- Holds, cools and protects one motor controller beside a drone's arm.
- Datum: where rotor axis and arm axis cross. x is outward along the arm, y along the rotor axis, z away from the arm.
- Mount: two M4 threads at x −48, y ±22, in a face at z 32.
- Board: 88 × 48 × 1.6 mm, centred at x −104, its outer face at z 45. M3 screws at (−143, ±19) and (−63.5, ±20.5). Hot area 39 × 33 mm, from x −101 to −62 and centred on y 0, under a pad squeezed to 2 mm. Three phase wires are soldered through it at x −84, y 0 and ±12; their live joints stand in 6.4 mm holes of the pad.
- Wires leave at x −56; a lamp shines out at x −152.
- Covers lie on the faces at y ±28, with 2.9 mm tapping screws at x −130, z 38.
- The board is potted to z 40.
- Power through it: 1.5 kW in hover. Rotor air flows along y.
- Washed daily; 240,000 a year.

Heat must get from the board to moving air, and potting compound needs a tub. One die-cast A380 part does both.

The tub is 96 × 56 mm, open toward the arm, with 3 mm sides and a 2.5 mm floor. A pedestal rises 1 mm from the floor behind the hot area, which leaves exactly the pad's 2 mm. The phase wires' joints stand in the same gap, so they must be cut to 1 mm at most, which keeps them 1 mm off the metal. Four posts carry the board; their M3 threads run through the floor and are 5.5 mm long.

Fourteen fins, 7.5 mm high, run along y, so the rotor's air passes between them. They add 14 × 2 × 7.5 × 52 = 10,900 mm² to the back. The board's temperature is still to be tested.

Both end walls are notched, 34 mm wide for the wires and 20 mm for the lamp, and stop just short of the potting level. Two 4 mm tabs take the mounting screws. Walls and fins have 1° to 3° of draft; the holes are drilled after casting. Each post at x −63.5 stands on a plinth that is level with the pedestal and joins it. Without the plinth, a slot 0.5 mm wide and 1 mm deep would lie between the two, where the die's steel would be too thin to last. The feet of walls, pedestal, posts and fins are rounded to 0.5 mm, since sharp inner edges start cracks in the casting and wear the die. A note on the drawing must ask for the same radius at the short edges that the model leaves sharp: where posts, plinths and tabs meet the walls, where plinths meet the pedestal, and in the corners of the notches.

The model, in build123d:

```python
"""Controller housing."""

import math
from build123d import *

BOTH = (1, -1)
UP = (0, 0, 1)
DRAFT = 1
BASE_OUT = 32
TAB_SCREW = (-48, 22)
ESC_FROM = -152
ESC_TO = -56
ESC_HALF = 28
ESC_FLOOR = 48
ESC_WALL = 2.5
ESC_BOARD_X = -104
ESC_BOARD_Z = 45
ESC_PEDESTAL = 47
ESC_POTTING = 40
ESC_BOARD_SCREWS = [(x, s * y) for x, y in ((-39, 19), (40.5, 20.5)) for s in BOTH]
ESC_COVER_SCREW = (-130, 38)
ESC_ROUND = 0.5  # the casting's inner edges


def tan(degrees):
    return math.tan(math.radians(degrees))


def oblong(x0, x1, y0, y1, r=0):
    return [(x0, y0, r), (x1, y0, r), (x1, y1, r), (x0, y1, r)]


def sketch(corners, inset=0, z=0):
    """The face inside corners (x, y) or (x, y, radius), drawn in by inset."""
    points = [Vector(c[0], c[1], z) for c in corners]
    sense = math.copysign(1, sum(a.cross(b).Z for a, b in zip(points, points[1:] + points[:1])))
    turns = []
    for k, (p, corner) in enumerate(zip(points, corners)):
        a, b = (p - points[k - 1]).normalized(), (points[(k + 1) % len(points)] - p).normalized()
        p += Vector(0, 0, sense).cross(a + b) * (inset / (1 + a.dot(b)))
        if len(corner) > 2 and corner[2]:
            r, half = max(corner[2] - inset * math.copysign(1, sense * a.cross(b).Z), 0.2), math.acos(a.dot(b)) / 2
            turns.append([p - a * r * math.tan(half), p + (b - a).normalized() * r * (1 / math.cos(half) - 1), p + b * r * math.tan(half)])
        else:
            turns.append([p])
    edges = []
    for turn_, following in zip(turns, turns[1:] + turns[:1]):
        edges += [Edge.make_three_point_arc(*turn_)] if len(turn_) > 1 else []
        edges.append(Edge.make_line(turn_[-1], following[0]))
    return Face(Wire(edges))


def prism(corners, z0, z1, draft=DRAFT, inset=0, on=Plane.XY, back=None):
    """The outline at z0 drawn to z1 with draft, and to the other side as far as back."""
    if not draft:
        z0 = z0 if back is None else back
        return Solid.extrude(on * sketch(corners, inset, z0), on.z_dir * (z1 - z0))
    levels = (z0, z1) if back is None else (back, z0, z1)
    return Solid.make_loft([on * sketch(corners, inset + abs(z - z0) * tan(draft), z).outer_wire() for z in levels], ruled=True)


def spun(profile, on=Plane.XY):
    """The profile (radius, z) turned about z."""
    return on * Solid.revolve(Plane.XZ * sketch(profile), 360, Axis.Z)


def rooted(corners, z0, z1, draft):
    """A prism whose foot at z0 spreads by the casting's radius, drawn in three facets."""
    rise, arc = math.copysign(ESC_ROUND, z1 - z0), [math.radians(a) for a in (0, 30, 60, 90)]
    levels = [*[(z0 + rise * (1 - math.cos(a)), ESC_ROUND * (1 - math.sin(a))) for a in arc], (z1, 0)]
    return Solid.make_loft([sketch(corners, abs(z - z0) * tan(draft) - spread, z).outer_wire() for z, spread in levels], ruled=True)


def pad(*sizes, mode=Mode.ADD, **more):
    add(prism(*sizes, **more), mode=mode)


def turn(profile, on=Plane.XY, mode=Mode.ADD):
    add(spun(profile, on), mode=mode)


TAP_DRILL = {3: 2.5, 4: 3.3, 5: 4.2, 6: 5, 8: 6.8}


def hole(at, along, d, depth, **more):
    return {"at": tuple(Vector(at)), "along": tuple(Vector(along)), "d": d, "depth": depth, **more}


def tapped(at, along, size, length):
    return hole(at, along, TAP_DRILL[size], length + 0.7 * size, tap=size, tap_depth=length)


def drill(holes):
    for h in holes:
        r, depth = h.get("ream", h["d"]) / 2, h["depth"]
        mouth = [(h["tap"] / 2, 0), (h["tap"] / 2, h["tap_depth"]), (r, h["tap_depth"])] if "tap" in h else [(r, 0)]
        turn([(0, 0), *mouth, (r, depth - (0 if "angle" in h else r * tan(31))), (0, depth)], Plane(h["at"], z_dir=h["along"]), Mode.SUBTRACT)


ESC_OUTLINE = oblong(ESC_FROM, ESC_TO, -ESC_HALF, ESC_HALF, 3)
ESC_POSTS = [(ESC_BOARD_X + x, y) for x, y in ESC_BOARD_SCREWS]
ESC_TAB, ESC_SIDE, ESC_HOT = 4, 3, oblong(ESC_BOARD_X + 3, ESC_BOARD_X + 42, -16.5, 16.5, 1)
ESC_HOLES = [*[tapped((*at, ESC_BOARD_Z), UP, 3, 7) for at in ESC_POSTS],
             *[hole((ESC_COVER_SCREW[0], s * ESC_HALF, ESC_COVER_SCREW[1]), (0, -s, 0), 2.3, 4.5) for s in BOTH],
             *[hole((TAB_SCREW[0], s * TAB_SCREW[1], BASE_OUT), UP, 4.5, 7) for s in BOTH]]


def controller_notches():
    """For the wires at one end and the lamp at the other."""
    return [prism(oblong(ESC_TO - 6, ESC_TO + 3, -17, 17), BASE_OUT - 1, ESC_POTTING - 0.3, 2), prism(oblong(ESC_FROM - 3, ESC_FROM + 6, -10, 10), BASE_OUT - 1, ESC_POTTING - 0.3, 2)]


cast = False

back = ESC_FLOOR + ESC_WALL
with BuildPart() as housing:
    pad(ESC_OUTLINE, BASE_OUT, back)
    add([prism(oblong(ESC_TO - 2, TAB_SCREW[0] + 5, s * (TAB_SCREW[1] - 4.8), s * (TAB_SCREW[1] + 4.8), 1.5), BASE_OUT, BASE_OUT + ESC_TAB, 2) for s in BOTH])
    add([rooted(oblong(x - 1.3, x + 1.3, 2 - ESC_HALF, ESC_HALF - 2), back, back + 7.5, 3) for x in range(ESC_FROM + 6, ESC_TO - 10, 6)])
    room = prism(oblong(ESC_FROM, ESC_TO, -ESC_HALF, ESC_HALF, 5), BASE_OUT, ESC_FLOOR, 2, ESC_SIDE)
    add(room.fillet(ESC_ROUND, room.edges().group_by(Axis.Z)[-1]), mode=Mode.SUBTRACT)
    add(controller_notches(), mode=Mode.SUBTRACT)
    add(rooted(ESC_HOT, ESC_FLOOR, ESC_PEDESTAL, 3))
    add([rooted(oblong(x - 3.5, x + 3.5, y - 3.5, y + 3.5, 3), ESC_FLOOR, ESC_BOARD_Z, 3) for x, y in ESC_POSTS[:2]])
    for (x, y), s in zip(ESC_POSTS[2:], BOTH):  # each on a plinth that joins the pedestal, so that no thin slot is left
        add(rooted(oblong(x - 4.5, x + 6, y - s * 6.5, y + s * 6, 1.5), ESC_FLOOR, ESC_PEDESTAL, 3))
        add(rooted(oblong(x - 3.5, x + 6, y - s * 3.5, y + s * 6, 1.5), ESC_PEDESTAL, ESC_BOARD_Z, 3))
    if not cast:
        drill(ESC_HOLES)

result = housing.part
```
